- Soft stop between a small air piston and its end cap. Datum: the piston's rear face.
- In the piston: a 3 mm hexagon socket 1.5 mm deep, then a groove 3.8 mm across and 1.2 mm wide, then a 3 mm hole to 4 mm deep. The bumper must snap in by hand and come out for service.
- Round the socket sits a glued ring magnet, 5 mm inside and 8 mm outside, flush with the face; the bumper should back it up.
- The cap's stopping face lies 4 mm behind the datum, in a pocket 7.2 mm across. After 0.5 mm more the magnet would strike the cap's rim.
- 9.9 N of spring force at rest; arrives at 40 mm/s, 180 times a minute.
- Air must still reach the piston's face.
- -10 to 60 °C. Yearly need: 10,000.

The stop has to give, but by less than 0.5 mm. I mould it in TPU of 90 Shore A.

The nose is a cross of two ribs, 6 mm long and 1.3 mm wide, standing 3 mm high. Its area is about 13.2 mm², so at rest it carries 9.9 / 13.2 = 0.75 MPa. With a modulus near 25 MPa it gives about 0.1 mm, which leaves 0.4 mm for the impact. The gaps between the ribs let air through to the piston.

A head of 6.5 x 1 mm overlaps the magnet's inner edge and still clears the pocket by 0.35 mm all round. The 2.9 mm stem passes the hexagon. Behind it a 3.6 mm barb, tapered to 2.4 mm, squeezes through and opens in the groove.

The barb is an undercut, so two slides close round stem and barb. They part before the piece is ejected.

The model, in build123d:

```python
"""Bumper. Its head bears on Z = 0 and backs the magnet; the cross-shaped nose leaves the piston's face open to the air."""

from build123d import *

BUMPER_D, BUMPER_T, BUMPER_NOSE_D, BUMPER_NOSE_L, BUMPER_RIB = 6.5, 1, 6, 3, 1.3  # polyurethane of 90 Shore A
STEM_D, STEM_L, BARB_D, BARB_L, BARB_TIP_D = 2.9, 1.5, 3.6, 1.1, 2.4  # the bumper buttons into the piston
UP = (Align.CENTER, Align.CENTER, Align.MIN)
DOWN = (Align.CENTER, Align.CENTER, Align.MAX)

with BuildPart() as bumper:
    Cylinder(STEM_D / 2, STEM_L, align=UP)
    with Locations((0, 0, STEM_L)):
        Cone(BARB_D / 2, BARB_TIP_D / 2, BARB_L, align=UP)
    Cylinder(BUMPER_D / 2, BUMPER_T, align=DOWN)
    with BuildSketch(Plane.XY.offset(-BUMPER_T)) as nose:
        SlotOverall(BUMPER_NOSE_D, BUMPER_RIB)
        SlotOverall(BUMPER_NOSE_D, BUMPER_RIB, rotation=90)
    extrude(nose.sketch, -BUMPER_NOSE_L)

result = bumper.part
```
